A microplate is dropped by hand into a carrier's nest, and a lever at one corner must then push it with about 3 N into the opposite corner. From the lever's pivot, with x pointing away from the plate and y along its long side toward the far stops, the nest's corner is at (-10.9, -3.2) mm, a 4 mm spring, its axis 0.5 mm above the nest's floor, pushes toward -y with 2 N at x = 19.5, a fixed 4 mm pin at x = 27 holds the lever open at home by touching it at y = -2.7, the carrier's arm begins at y = 7.3, and a wall at y = -7.7 stops the lever after 20° if there is no plate. It lies in a pocket 3.5 mm below the nest's floor, beside stops 5 mm high, and turns with a pin whose knurled 3 mm end reaches 5 mm into it; it is wiped with 70% ethanol, and 1,000 are made a year.

Acetal slides dry on the aluminium pocket, the steel pin and the plate, and it stands ethanol, so I mill the lever from it.

The pushing face slants at 47°, so one lever moves the plate both along and across the nest. It meets the plate's corner about 12 mm from the pivot: 2 N x 19.5 / 12 = 3.3 N. When open, the face stands just outside the nest's corner, and its top edge has a 1.2 mm bevel that guides a dropped plate in.

The tail is 31 mm long, which takes it past the home pin at 27 mm. Its back lies at y = -2.7, so the pin sets the open position. A seat 4.6 mm across and 2 mm deep keeps the spring in place. The heel, at (4.5, -6.6), meets the pocket's wall after 20°.

The lever is 8 mm high and ends just below the tops of the stops. Its 2.9 mm pivot hole grips the knurled pin; it is 6 mm deep and stays closed at the top.

CAD program (FreeCAD, mm):

```python
"""Locking lever. Its origin is on the pivot, at its underside."""

import FreeCAD as App
import Part
from FreeCAD import Vector

NEST_AT = (67, -86, 85.5)
LEAD_IN = 1.2
ARM_Y = -41
POCKET = 3.5
PIVOT = (54, -61)
LEVER_HEEL = (4.5, -6.6)
SPRING_X = 73.5
LEVER_T, LEVER_FACE = 8, [(-14, -6.7), (-2, 6.3)]  # open, its face stands outside the nest's corner
CAR_L = 45.4
PIN_D = 4
RAIL_X = 158
HOME_Y = NEST_AT[1] + ARM_Y
LEVER_STOP = (RAIL_X - 10, HOME_Y - (CAR_L + PIN_D) / 2)
Y = Vector(0, 1, 0)
Z = Vector(0, 0, 1)


def outline(points, height):
    """A prism on a polygon of (x, y), or (x, y, corner radius)."""
    corners = [Vector(p[0], p[1], 0) for p in points]
    solid = Part.Face(Part.makePolygon(corners + corners[:1])).extrude(Z * height)
    for p in points:
        if len(p) > 2:
            middle = Vector(p[0], p[1], height / 2)
            edges = [e for e in solid.Edges if e.CenterOfMass.distanceToPoint(middle) < 0.001]
            solid = solid.makeFillet(p[2], edges)
    return solid


def bore(mouth, way, d, depth):
    return Part.makeCylinder(d / 2, depth, mouth, way)


LEVER_SEAT = (Vector(SPRING_X - PIVOT[0], LEVER_FACE[1][1], POCKET + 0.5), -Y, 4.6, 2)


def before_lever(z, grow=0):
    """A strip in front of the lever's face, at height z and wider by grow on each side."""
    a, b = [Vector(x, y, z) for x, y in LEVER_FACE]
    length = (b - a).Length
    along = (b - a) * (1 / length)
    out = Z.cross(along)
    x0, x1 = -3 - grow, length + 3 + grow
    y0, y1 = -grow, 3 + grow
    points = [a + along * x + out * y for x, y in [(x0, y0), (x1, y0), (x1, y1), (x0, y1)]]
    return Part.makePolygon(points + points[:1])


(hx, hy), (tip, root) = LEVER_HEEL, LEVER_FACE
back = LEVER_STOP[1] + PIN_D / 2 - NEST_AT[1] - PIVOT[1]
lever = outline(
    [(tip[0], tip[1] - 0.8), (hx, hy), (hx, back, 2.2), (31, back, 1), (31, root[1], 1), (*root, 2), tip],
    LEVER_T,
)
lead_in = Part.makeLoft([before_lever(LEVER_T - LEAD_IN), before_lever(LEVER_T + 1, LEAD_IN + 1)], True, True)
lever = lever.cut(lead_in)
lever = lever.cut(bore(Vector(0, 0, 0), Z, 2.9, 6))
lever = lever.cut(bore(*LEVER_SEAT))

result = lever
Part.show(result)
```
